- Inner side plate of a folding corkscrew. Two such plates form a 3 mm slot for worm, blade and springs.
- Datum: lever pivot; x to the butt, y to the back.
- Outline shared with the grip: x −5 to 111.3; belly/back at −5.5/6.2 (x = 0), −0.3/14.9 (37), −4.6/19 (74), −10.5/16.7 (94).
- Pins: 2.5 mm at (0, 0); 2 mm at (25, 0), (70.7, 8.5) and (101.5, 0.5).
- Three 2 mm rivets, at (40, 3.3), (59, 3.2) and (88, 5), tie the plates. The outer face must stay flat over them for a glued wooden grip; a steel bolster is spot welded ahead of it.
- Load per plate: 435 N from the pin at (70.7, 8.5); 345 N at (25, 0), shared with the bolster.
- An emblem wider than the slot dips to a line from (11.1, 7.6) to (19.7, 9.5).
- Wet with wine; 400 a year.

The hardest-worked hole is the one at (70.7, 8.5). In 1.2 mm plate, 435 N on a 2 mm pin bears with 181 MPa, under the 205 MPa at which stainless 430 may yield. A 1.0 mm plate would reach 218 MPa. Stainless 430 also resists wine and spot welds well to the bolster.

The outline is laser cut, which suits 400 a year. The pin holes are drilled and reamed, because a laser-cut wall is too rough and tapered to seat a pin.

The three rivet holes are countersunk at 90° to 2.8 mm in the outer face. The sink is 0.4 mm deep and leaves 0.8 mm of plain hole, and the rivets can be dressed flush under the wood.

A notch in the back makes room for the emblem. Its floor runs from (10, 7) to (20.2, 9.4), 0.2 to 0.4 mm below the emblem's lowest position, and its corners are rounded to 1.1 mm.

The model, in OpenSCAD:

```openscad
// Right liner.

$fn = 96;

LINER_T = 1.2;
STATIONS = [
    [0, -5.5, 6.2, 3.5], [8, -6, 9.1, 3.3], [19, -5.5, 11.5, 3.2], [28, -3.4, 13.3, 3.15],  // belly under the lever
    [37, -0.3, 14.9, 3.6], [45, -0.1, 16, 4.25], [55, -0.6, 17.4, 5], [64, -1.9, 18.5, 5.5],
    [74, -4.6, 19, 5.9], [84, -7.5, 18.5, 6], [94, -10.5, 16.7, 5.9], [101, -11.2, 14.1, 5.5],
    [107, -8.5, 9.4, 4.4], [110, -4.6, 4.6, 3.2]];
NOSE = -5;
BUTT = 111.3;
NOTCH = [[6.5, 11], [10, 7], [20.2, 9.4], [20.2, 14]];  // hollow under the emblem
CORNER_R = 1.1;
RIVET_D = 2.5;
WORM_PIVOT = [25, 0];
WORM_PIN_D = 2;
MIDDLE_PIN = [70.7, 8.5];
REAR_PIN = [101.5, 0.5];
PIN_D = 2;
// they hold the springs, and tie the liners under the wood
TAIL_RIVET = [88, 5];
BELLY_RIVETS = [[40, 3.3], [59, 3.2]];
SINK_D = 2.8;
SPRING_RIVETS = concat(BELLY_RIVETS, [TAIL_RIVET]);

SPLINE_STEPS = 24;  // segments between two stations
eps = 0.01;

back = [for (s = STATIONS) [s[0], s[2]]];
belly = [for (s = STATIONS) [s[0], s[1]]];

function reversed(v) = [for (i = [len(v) - 1 : -1 : 0]) v[i]];

// slope at the first point, of the cubic through the first four
function start_slope(h, d) =
    let (a = (d[1] - d[0]) / (h[0] + h[1]),
         b = (d[2] - d[1]) / (h[1] + h[2]),
         c = (b - a) / (h[0] + h[1] + h[2]))
    d[0] - h[0] * (a - (h[0] + h[1]) * c);

// tridiagonal system for the slopes: elimination, then back substitution
function eliminate(h, d, m0, i) =
    i == 0 ? [[0, m0]] :
    let (rows = eliminate(h, d, m0, i - 1),
         last = rows[i - 1],
         den = 2 * (h[i - 1] + h[i]) - h[i] * last[0],
         rhs = 3 * (h[i] * d[i - 1] + h[i - 1] * d[i]))
    concat(rows, [[h[i - 1] / den, (rhs - h[i] * last[1]) / den]]);

function substitute(rows, m_end, i) =
    i == len(rows) ? [m_end] :
    let (rest = substitute(rows, m_end, i + 1))
    concat([rows[i][1] - rows[i][0] * rest[0]], rest);

function hermite(p, q, mp, mq, u) =
    (1 + 2 * u) * pow(1 - u, 2) * p + u * pow(1 - u, 2) * mp
    + u * u * (3 - 2 * u) * q + u * u * (u - 1) * mq;

// closed cubic spline through the points, spaced by chord length
function closed_spline(pts) =
    let (n = len(pts),
         h = [for (i = [0 : n - 1]) norm(pts[(i + 1) % n] - pts[i])],
         d = [for (i = [0 : n - 1]) (pts[(i + 1) % n] - pts[i]) / h[i]],
         m0 = start_slope(h, d),
         m = substitute(eliminate(h, d, m0, n - 1), m0, 0))
    [for (i = [0 : n - 1], k = [0 : SPLINE_STEPS - 1])
        hermite(pts[i], pts[(i + 1) % n], h[i] * m[i], h[i] * m[i + 1], k / SPLINE_STEPS)];

module notch() {
    offset(r = CORNER_R) offset(delta = -CORNER_R) polygon(NOTCH);
}

module plate() {
    linear_extrude(LINER_T)
        difference() {
            polygon(closed_spline(concat(belly, [[BUTT, 0]], reversed(back), [[NOSE, 0]])));
            circle(d = RIVET_D);
            translate(WORM_PIVOT) circle(d = WORM_PIN_D);
            for (p = [MIDDLE_PIN, REAR_PIN])
                translate(p) circle(d = PIN_D);
            notch();
        }
}

module sunk_hole() {
    translate([0, 0, -eps]) {
        cylinder(d = PIN_D, h = LINER_T + 2 * eps);
        cylinder(r1 = SINK_D / 2 + eps, r2 = 0, h = SINK_D / 2 + eps);
    }
}

// sunk from below
difference() {
    plate();
    for (p = SPRING_RIVETS)
        translate(p) sunk_hole();
}
```
